- The job: a floor inside a round robot that carries its upper frame and a high-voltage supply of about 15 kg, its sheet-steel box included. Datum: centre, y forward, mm.
- Lower posts clamp it with M8 bolts at (±165, ±115). Upper posts, 30 square, stand at (±120, ±180), M8 from below. A lift's back plate, 80 × 8, stands on the deck at (0, -161).
- Supply units, M4: 80 × 202 rectangle about (-73, 42); 124 × 100 about (80, 72); (64 and 136, -36); (32, -60 and -12).
- Cable ducts with 31 mm spigots at (±70, -166).
- Cover feet, M4 from below: radius 232.5, at 0, 72, 108, 180, 252, 288°.
- A straight screwdriver passes at radius 230, every 60° from 30°.
- A loudspeaker at (0, -198), M3 at ±35, sounds downward; cooling air enters from below, ahead of y = 155.
- The cover's inside radius is 249.5.
- Indoor air; 200 a year.

The upper posts stand 79 mm away from the lower ones, so this deck carries the frame's load in bending and can't be a thin tray. I make it a plain disc of 4 mm steel, laser-cut, then drilled and tapped in a jig and powder coated. The thickness also gives the supply's twelve M4 screws a full diameter of thread, so nobody has to hold nuts underneath.

With a radius of 244 mm it stays 5.5 mm inside the cover. Nine slots of 44 × 10 mm at y = 190 let in the air, about 3770 mm² in all. They run fore and aft, with 8 mm of steel left between them. Three slots of 44 × 5 mm let the loudspeaker sound through.

The holes for the cover feet are 5 mm for M4 screws, so a formed cover can settle before it is tightened. Plain 6 mm holes pass the screwdriver to the screws below.

CAD program (CadQuery, mm):

```python
"""Lower deck."""

import math
import cadquery as cq


def quad(x, y, centre=(0, 0)):
    """The four corners of a rectangle about centre."""
    return [(centre[0] + i * x, centre[1] + j * y) for i, j in ((1, 1), (-1, 1), (-1, -1), (1, -1))]


def around(r, angles):
    """Points on a circle."""
    return [(r * math.cos(math.radians(a)), r * math.sin(math.radians(a))) for a in angles]


def moved(spots, by):
    return [(x + by[0], y + by[1]) for x, y in spots]


CLEAR = {3: 3.4, 4: 4.5, 5: 5.5, 6: 6.6, 8: 9}
BASE_R = 250
BODY_R = 252.5
DECK_R = 244
BASE_POSTS, FRAME_X, FRAME_Y = quad(165, 115), 120, 180
FRAME_POSTS = quad(FRAME_X, FRAME_Y)
BLOCK_R = 230
BLOCK_ANGLES = range(30, 360, 60)
BLOCK_SPOTS = around(BLOCK_R, BLOCK_ANGLES)
DECK_T = 4
DUCTS = [(70, -166), (-70, -166)]
DUCT_SPIGOT_D = 31
INTAKES, INTAKE_SLOT = [(x, 190) for x in range(-72, 73, 18)], (44, 10)
SPEAKER_AT = (0, -198)
SPEAKER_HOLES = [(-35, 0), (35, 0)]
SOUND_SLOT = (44, 5)
FOOT_R, FOOT_SPREAD = BLOCK_R + BODY_R - BASE_R, 72  # the cover feet
DRIVER_HOLE_D = 6
FOOT_ANGLES = [side + k * FOOT_SPREAD for side in (0, 180) for k in (-1, 0, 1)]
FOOT_SPOTS = around(FOOT_R, FOOT_ANGLES)
CAPACITOR_AT = (-73, 42)
CAPACITOR_HOLES = quad(40, 101)
CHARGER_AT = (80, 72)
CHARGER_HOLES = quad(62, 50)
CHOKE_AT, CHOKE_HOLES = (100, -36), [(-36, 0), (36, 0)]
RELAY_AT, RELAY_HOLES = (32, -36), [(0, -24), (0, 24)]
PULSE_SCREWS = moved(CAPACITOR_HOLES, CAPACITOR_AT) + moved(CHARGER_HOLES, CHARGER_AT) + moved(CHOKE_HOLES, CHOKE_AT) + moved(RELAY_HOLES, RELAY_AT)
SPEAKER_SCREWS = moved(SPEAKER_HOLES, SPEAKER_AT)
LOWER_DECK_TAPS = {4: PULSE_SCREWS, 3: SPEAKER_SCREWS}


def intakes():
    """Cooling air comes in from below through the nine slots in front, and the speaker sounds downward through the three at the rear."""
    return (
        cq.Workplane("XY")
        .pushPoints(INTAKES)
        .slot2D(*INTAKE_SLOT, angle=90)
        .pushPoints(moved([(0, k * 2 * SOUND_SLOT[1]) for k in (-1, 0, 1)], SPEAKER_AT))
        .slot2D(*SOUND_SLOT)
        .extrude(DECK_T)
    )


deck = (
    cq.Workplane("XY")
    .circle(DECK_R)
    .extrude(DECK_T)
    .cut(intakes())
    .faces(">Z")
    .workplane(origin=(0, 0, DECK_T))
    .pushPoints(BASE_POSTS + FRAME_POSTS)
    .hole(CLEAR[8])
    .pushPoints(DUCTS)
    .hole(DUCT_SPIGOT_D + 0.4)
    .pushPoints(FOOT_SPOTS)
    .hole(CLEAR[4] + 0.5)
    .pushPoints(BLOCK_SPOTS)
    .hole(DRIVER_HOLE_D)
)
for d, spots in LOWER_DECK_TAPS.items():
    deck = deck.pushPoints(spots).hole(d)

result = deck
```
